Design the fixed axle on which a track's return pulley turns. It stands between two side plates whose inner faces are 85.96 mm apart; z = 0 is the inner one.

Two ball bearings, 10 x 22 x 6 mm, sit at z = 3 to 9 and z = 76.96 to 82.96. A loose 3 mm ring fills the space between each bearing and its plate. The inner rings are 13.8 mm across at their faces. Between the bearings, the turning hub has an 18 mm bore.

Each plate has a slot for an M6 screw from outside. The fitter loosens both screws, shifts the axle by up to 6 mm to tension the track, and clamps it again.

The belt pulls with up to 370 N, midway between the plates. Water and grit get in. Eight a year.

The axle doesn't turn; it has to keep two plates apart, locate two bearings and accept a screw at each end. I turn it from 12.7 mm bright bar in 303 stainless, which stands the wet without a coating that could wear at the seats.

The bar's own diameter stays as the middle section. It makes a shoulder 1.36 mm high against each inner ring, stays below the ring's 13.8 mm edge, and clears the hub's bore by 2.6 mm all round. Each end is turned to 9.98 mm over 9 mm, for ring and bearing.

M6 threads, 15 mm deep, go into both ends, so that nothing sticks out when the axle slides in between the plates.

Each bearing carries 185 N, 6 mm from its plate. That bends the hollow end with 1.1 N m, or 13 MPa. The length equals the gap, so the screws clamp plate to axle without bending the plates.

The model, in CadQuery:

```python
"""Idler axle."""

import cadquery as cq

SIDE_PLATE = 3.04
PITCH = {3: 0.5, 4: 0.7, 5: 0.8, 6: 1, 8: 1.25, 30: 1.5, 48: 1}
WHEEL_BEARING = (10, 22, 6)  # 6900
SLIP_FIT = 0.02  # off a shaft, under a ring or hub that is clamped or bonded
TAP_DEPTH = {3: 9, 4: 13, 5: 15, 6: 15}
AXLE_COLLAR_D = 12.7
AXLE_RING = (13.5, 3)
BODY_X = 116
OUTER_PLATE_X = 205
FRAME_X = BODY_X + SIDE_PLATE
FRAME_GAP = OUTER_PLATE_X - FRAME_X
CHAMFER = 0.4


def tapped(body, face, size):
    """Blind threads, drilled three pitches deeper."""
    body = body.faces(face).workplane().hole(size, TAP_DEPTH[size])
    return body.faces(face).workplane().hole(size - PITCH[size], TAP_DEPTH[size] + 3 * PITCH[size])


seat, shoulder = WHEEL_BEARING[0] - SLIP_FIT, AXLE_RING[1] + WHEEL_BEARING[2]
axle = (
    cq.Workplane("XZ")
    .polyline([
        (0, 0),
        (seat / 2 - CHAMFER, 0),
        (seat / 2, CHAMFER),
        (seat / 2, shoulder),
        (AXLE_COLLAR_D / 2, shoulder),
        (AXLE_COLLAR_D / 2, FRAME_GAP - shoulder),
        (seat / 2, FRAME_GAP - shoulder),
        (seat / 2, FRAME_GAP - CHAMFER),
        (seat / 2 - CHAMFER, FRAME_GAP),
        (0, FRAME_GAP),
    ])
    .close()
    .revolve(360, (0, 0), (0, 1))
)
for face in ("<Z", ">Z"):
    axle = tapped(axle, face, 6)

result = axle
```
